Along each side of a sweeper's broom chamber, a flexible piece must close the gap between the wall's lower edge, 65 mm up, and a level floor. It hangs outside the wall on four M4 screws, 73 mm above the floor and 66 and 146 mm each side of its middle, and covers a 280 mm broom that reaches 131 mm behind that middle and 149 mm ahead of it; a drawer slides out from 180 mm ahead. Under the screw heads, two steel strips, each 108 x 16 x 3 mm, clamp it to the wall and leave its middle 104 mm free for the broom's drive. As the broom wears, its 42 mm drive boss sinks through the wall until its centre is 96.5 mm above the floor and 14 mm behind the middle, with an arm swinging 6.5 mm outside the wall. Grit, kerbs and dust are daily company, and 600 are used a year.

It has to bend over grit and spring back, so it is natural rubber, 4 mm thick, which leaves 2.5 mm to the swinging arm. A flat outline can be stamped from sheet with a steel-rule die, and the same piece fits both sides.

It is 320 mm long, so it covers the broom at both ends and stops 20 mm short of the drawer. Its lower edge hangs 69 mm below the screws, 4 mm above the floor, so it doesn't drag on level ground.

The top edge stands 11 mm above the screw line, to keep the 5 mm holes well inside the rubber. There the sinking boss would hit it: its underside comes down to 75.5 mm. So the edge has a notch down to the screw line at 73 mm, 46 mm wide at its floor and 58 at the top, set 13 mm behind the middle. Corners are rounded to 2 mm.

The part in CadQuery (millimetres):

```python
"""Side flap. The origin is at its middle on the screw line, 73 mm above the floor; x runs forward and y up."""

import cadquery as cq

PLATE = 4
WALL_Y = 356
FLAP_Z = 73
FLAP_R = 2
SIDE_STRIP = 106
STRIP_HOLES = (-40, 40)
FLAP_HOLES = {"side": [s * SIDE_STRIP + x for s in (-1, 1) for x in STRIP_HOLES], "rear": (-315, -105, 105, 315), "drawer": (-150, 0, 150)}


def panel(x0, x1, y0, y1):
    return [(x0, y0), (x1, y0), (x1, y1), (x0, y1)]


FLAPS = {"side": (320, FLAP_Z - 4), "rear": (2 * WALL_Y - 12, FLAP_Z - 4), "drawer": (WALL_Y - 3, 79)}  # length and drop


def flap_outline(kind):
    length, drop = FLAPS[kind]
    corners = panel(-length / 2, length / 2, -drop, 11)
    return corners[:3] + [(16, 11), (10, 0), (-36, 0), (-42, 11)] * (kind == "side") + corners[3:]  # notched for the broom's drive


kind = "side"
corners = flap_outline(kind)
t = PLATE
d = 5
points = [(x, 0) for x in FLAP_HOLES[kind]]

result = (
    cq.Workplane("XY")
    .polyline(corners)
    .close()
    .extrude(t)
    .edges("|Z")
    .fillet(FLAP_R)
    .faces(">Z")
    .workplane(origin=(0, 0, 0))
    .pushPoints(points)
    .hole(d)
)
```
